Please design the work surface of a toy bench. Turned over, it is also the floor of a carrying box.

Datum: centre of the upper face, X along the bench, Y to the rear.
- End panels touch it at X = ±120. They are 150 deep, and it must be flush with them front and rear, as the front edge is also a vise face.
- Wood screws, 3 mm, enter each end at Y = ±57.5, at mid-thickness, 22 mm deep.
- Two aprons are glued underneath, parallel to X.
- Wooden bolts, thread 12 x 2.5, go in at Y = 0, X = ±18.75, ±56.25 and ±93.75.
- Springy split pegs, 16.8 across, are hammered in at (±36, -31), (±75, 31) and (-20.2, 39.7). They need 0.3 mm of squeeze.

A leaning child puts 200 N on it. It sees dry and damp rooms and small hands. Thickness up to 15 mm. We need 20,000 a year.

Threads and a 200 N load on a 240 mm span decide this piece. I take a planed beech board with the grain along X, sawn to 150 x 13 and 240 long. Beech holds a coarse wooden thread, and 13 mm gives about five turns of the 2.5 pitch.

The weakest section is near X = -20, where a bolt hole and a peg seat leave 121.5 mm of width. There 12 N m gives 12,000 / (121.5 × 13² / 6) = 3.5 MPa, which is low for beech.

The holes are drilled in a jig. Bolt holes are tapped at the nominal 12 mm. Peg seats are reamed to 16.5, which gives the 0.3 squeeze on a 16.8 peg. Each has a 0.5 mm chamfer at the upper face to lead the bolt or peg in.

Screw pilots are 2.1 mm, 0.7 of the screw, and 25 deep, so the screw never bottoms. Long edges are rounded 1.5 mm for hands. Clear varnish finishes it.

The part in FreeCAD (millimetres):

```python
"""Top. The origin is at mid-thickness, so the brief's datum, the upper face, lies at Z = 6.5."""

from math import cos, radians, sin

import FreeCAD as App
import Part
from FreeCAD import Vector

LENGTH = 270
DEPTH = 150
PANEL_T = 15
BOARD_T = 13
BOARD_EDGE = 1.5
APRON_Y = 57.5
SPAN = LENGTH - 2 * PANEL_T
PILOT_D, PILOT_L = 2.1, 25
GRID, PEG_ROW, FRONT_PEG_X, PEG_SEAT = 37.5, 31, 36, 16.5
MESH, MESH_ANGLE = 55.5, radians(9)  # between the axles of a large and a small gear
BOLT_HOLES = [((i - 2.5) * GRID, 0) for i in range(6)]
FRONT_PEG_HOLES = [(side * FRONT_PEG_X, -PEG_ROW) for side in (-1, 1)]
REAR_PEG_HOLES = [(side * 2 * GRID, PEG_ROW) for side in (-1, 1)]
MESH_PEG_HOLE = (REAR_PEG_HOLES[0][0] + MESH * cos(MESH_ANGLE), PEG_ROW + MESH * sin(MESH_ANGLE))
PEG_HOLES = [*FRONT_PEG_HOLES, *REAR_PEG_HOLES, MESH_PEG_HOLE]
HOLE_MOUTH = 0.5  # chamfer of tapped holes and seats
BOLT_D = 12
TOP_PILOTS = [(-APRON_Y, 0), (APRON_Y, 0)]


def board(width, thickness, pilots):
    """A planed board between the end panels, with pilot holes in both ends."""
    plank = Part.makeBox(SPAN, width, thickness, Vector(-SPAN / 2, -width / 2, -thickness / 2))
    long_edges = [e for e in plank.Edges if e.BoundBox.XLength > SPAN / 2]
    plank = plank.makeFillet(BOARD_EDGE, long_edges)
    for end in (-1, 1):
        for y, z in pilots:
            plank = plank.cut(
                Part.makeCylinder(
                    PILOT_D / 2, PILOT_L, Vector(end * SPAN / 2, y, z), Vector(-end, 0, 0)
                )
            )
    return plank


top = board(DEPTH, BOARD_T, TOP_PILOTS)
for holes, d in ((BOLT_HOLES, BOLT_D), (PEG_HOLES, PEG_SEAT)):
    mouth_r = d / 2 + HOLE_MOUTH
    for x, y in holes:
        upper = Vector(x, y, BOARD_T / 2)
        down = Vector(0, 0, -1)
        top = top.cut(Part.makeCylinder(d / 2, BOARD_T, upper, down))
        top = top.cut(Part.makeCone(mouth_r, 0, mouth_r, upper, down))

result = top
Part.show(result)
```
